In a web feeder, two coil springs press a pinch roller down through a pair of rockers; this part is what they push against. Datum: the beam axis on the web, x along the web, y across, z up.

Each spring is 10 mm across, stands on its rocker at x = 176, y = ±95, z = 36, and is 26 mm long when fitted. Lifting the rocker shortens it by 3.6 mm; allow 60 N each. Two side plates, 10 mm thick, have inner faces at y = ±105. A cover's inner face lies at z = 71.5, and the rockers' pivot bosses reach x = 138 and z = 58. The place is dry but dusty. Build 40 a year.

Both springs need a seat at z = 62 that can't tip, and the side plates are the only firm things nearby. A single aluminium bar across them serves both springs and also holds the plates 210 mm apart.

It is milled from flat bar, 40 × 12 mm in section, from z = 56 to 68. That leaves about 3 mm under the cover. It starts at x = 146, 8 mm clear of the pivot bosses.

Each seat is a blind pocket in the underside, 10.8 mm across and 6 mm deep. It holds the spring's end sideways, so the spring can't walk off as the rocker swings, and its floor lies exactly at z = 62. The springs push only 10 mm from the plates, so the bar hardly bends.

Two blind M5 threads in each end, 12 mm apart, stop the bar from turning under the springs, which push to one side of the screws.

The model, in CadQuery:

```python
"""Spring bar."""

import cadquery as cq

SIDES = (-1, 1)
PITCH = {3: 0.5, 4: 0.7, 5: 0.8, 6: 1, 8: 1.25, 10: 1.5, 12: 1.75}
TAP_DRILL = {3: 2.5, 4: 3.3, 5: 4.2, 6: 5, 8: 6.8, 10: 8.5, 12: 10.2}
PLATE_Y = 105
PLATE_T = 10
PLATE_BACK = PLATE_Y + PLATE_T
ROCKER_Y = 92
ROCKER_T = 6
SPRING_X, SPRING_Z, SPRING_L, SPRING_POCKET, SPRING_BAR = 176, 36, 26, 10.8, (146, 186, 56, 68)
SCREW_D, SCREW_L = 5, 20


def drilled(side, points, diameter, depth):
    return (
        cq.Workplane("XZ", origin=(0, side * PLATE_BACK, 0))
        .pushPoints(points)
        .circle(diameter / 2)
        .extrude(side * depth)
    )


def blind_thread(side, points, d, reach):
    """Tapped past a screw's tip at reach, and drilled deeper."""
    thread = drilled(side, points, d, reach + round(2 * PITCH[d]))
    return thread.union(drilled(side, points, TAP_DRILL[d], reach + round(2 * PITCH[d]) + round(3 * PITCH[d])))


x0, x1, z0, z1 = SPRING_BAR
screw_points = [(x0 + x, (z0 + z1) / 2) for x in (6, 18)]

pockets = (
    cq.Workplane("XY", origin=(0, 0, z0))
    .pushPoints([(SPRING_X, side * (ROCKER_Y + ROCKER_T / 2)) for side in SIDES])
    .circle(SPRING_POCKET / 2)
    .extrude(SPRING_Z + SPRING_L - z0)
)

result = (
    cq.Workplane("XY", origin=(x0, 0, z0))
    .box(x1 - x0, 2 * PLATE_Y, z1 - z0, centered=(False, True, False))
    .cut(pockets)
)
for side in SIDES:
    result = result.cut(blind_thread(side, screw_points, SCREW_D, SCREW_L))
```
